- Closes the gap between the fixed plate and the turning fork of a caster, to keep grease in the ball race and grit out.
- Datum: mounting face, depths below it, radii from the swivel axis.
- Fork: crown with a rounded outer edge, radius 6 mm about the point at radius 40, 20.5 deep. The ring sits here and turns with it.
- Plate: a pressed dish whose outer corner is round, radius 5.5 mm about the point at radius 37.9, 4.4 deep. The flat plate's underside is 3 deep.
- Screw heads start at radius 50.
- Slow turning both ways, all round; the swivel must stay easy.
- -15 to +50 °C, wet and dusty, never serviced.
- It goes on loose, before the fork, with no fastener.
- 100,000 a year.

It has to rub lightly for years and stay supple in the cold, so it is injection moulded in LDPE.

The body is a thin wall, 1.6 mm thick, 45.5 mm in outer radius and 10 high. Its foot is hollowed to the crown's 6 mm edge radius, so the ring centres itself there without a groove or clip.

At the top a lip 1 mm thick, measured upright, slopes inward and down to radius 41.2. Drawn free, it reaches 0.4 mm into the dish's round corner. In place it is sprung by that much: it follows the dish if the fork runs slightly out of true, and its spring presses the foot onto the crown. The lip is thinner than the wall, so it bends and the wall doesn't.

The top of the ring is 6.5 deep, 3.5 mm below the plate's flat underside. The wall has 0.15 mm of draft, and the lip's root is rounded by 0.5.

The part in OpenSCAD (millimetres):

```openscad
// Seal ring. Its hollow foot seats on the crown's rounded edge. The thin lip wipes the dish, and its spring keeps the foot seated.

$fn = 96;

SEAL_R = 45.5;
SEAL_TOP = -6.5;
SEAL_FOOT = -16.5;
SEAL_DRAFT = 0.15;
SEAL_WALL = 1.6;
MOULD_FILLET = 0.5;
SEAL_LIP = [41.2, -8.3];  // the lip is drawn free, 0.4 into the dish
SEAL_LIP_T = 1;
CROWN_R = 46;
CROWN_TOP = -14.5;
CROWN_EDGE = 6;

inner = SEAL_R - SEAL_WALL;
root = [inner - SEAL_DRAFT, SEAL_TOP - SEAL_LIP_T];
rim = [SEAL_R - SEAL_DRAFT, SEAL_TOP];
lip_under = [SEAL_LIP[0], SEAL_LIP[1] - SEAL_LIP_T];

// Arc of radius r that rounds the corner between the points before and after it
function fillet(before, corner, after, r, steps = 16) =
    let (
        u = (before - corner) / norm(before - corner),
        v = (after - corner) / norm(after - corner),
        half = acos(u * v) / 2,
        centre = corner + (u + v) / norm(u + v) * r / sin(half),
        start = corner + u * r / tan(half) - centre,
        a = atan2(start[1], start[0]),
        sweep = -sign(cross(u, v)) * (180 - 2 * half)
    )
    [for (i = [0 : steps])
        centre + r * [cos(a + sweep * i / steps), sin(a + sweep * i / steps)]];

module section() {
    difference() {
        polygon(concat(
            [[inner, SEAL_FOOT], [SEAL_R, SEAL_FOOT]],
            fillet([SEAL_R, SEAL_FOOT], rim, [inner, SEAL_TOP], MOULD_FILLET),
            [[inner, SEAL_TOP], SEAL_LIP, lip_under],
            fillet(lip_under, root, [inner, SEAL_FOOT], MOULD_FILLET)
        ));
        translate([CROWN_R - CROWN_EDGE, CROWN_TOP - CROWN_EDGE])
            circle(r = CROWN_EDGE);
    }
}

module seal() {
    rotate_extrude($fn = 360)
        section();
}

seal();
```
